A removable foam module with the camera closes the belly of our drone. At each end, front and rear, it needs something to hang it from the fuselage. Design one part for both ends, 800 a year.

Take the end wall of the bay as zero, positive away from the module, and the flat belly as height zero. The module's foam ends at -0.3. The fuselage offers a hard flat face at height 5, from 0.3 to 20.3. Two M3 threads open in it at 10.3, 25 to each side of the centreline. Their nut barrels, 4 across, stand 1.2 proud of that face. You may use -16 to 25 lengthwise and 80 across. Nothing may stand below the belly, screw heads of 1.65 included.

Module and camera weigh up to 0.5 kg and see 3 g. Owners take the module off often.

The module hangs by 0.5 kg x 3 g = 15 N, or 7.5 N at each end. I put a plate under the foam and let it reach out below the fuselage's hard face. The module then rests on the plate, and its weight presses the glue joint together instead of peeling it.

Birch plywood 3 thick is enough: 7.5 N at about 16 mm from the screws gives 120 N mm, a little over 1 MPa across the holes. With a 1.65 head it takes 4.65 of the 5 mm available. It is cut by laser.

The plate is 33 x 70. About 12 lies under the module for glue and 21 under the fuselage. The two holes are 4.3, not a screw's clearance, so that the proud barrels enter them and the faces meet flat. Corners of radius 7 keep the foam recess round it free of sharp corners. It is symmetrical, so it fits either end.

CAD program (CadQuery, mm):

```python
"""Module tab.

x runs from the bay's end wall, away from the module. z = 0 is the plate's underside, 2 above the belly.
"""

import cadquery as cq

SEAM = 0.3  # gap round what comes off
PLY = 3
T_NUT_CLEAR = 4.3
TAB_SIZE = (33, 70)
TAB_SCREW_Y = 25
SEAT_WIDE = 20
TAB_OUT = 4.5  # the tab's middle lies so far beyond the bay

result = (
    cq.Workplane("XY")
    .center(TAB_OUT, 0)
    .rect(*TAB_SIZE)
    .extrude(PLY)
    .edges("|Z")
    .fillet(7)
    .cut(
        cq.Workplane("XY")
        .pushPoints([(SEAT_WIDE / 2 + SEAM, y) for y in (TAB_SCREW_Y, -TAB_SCREW_Y)])
        .circle(T_NUT_CLEAR / 2)
        .extrude(PLY)
    )
)
```
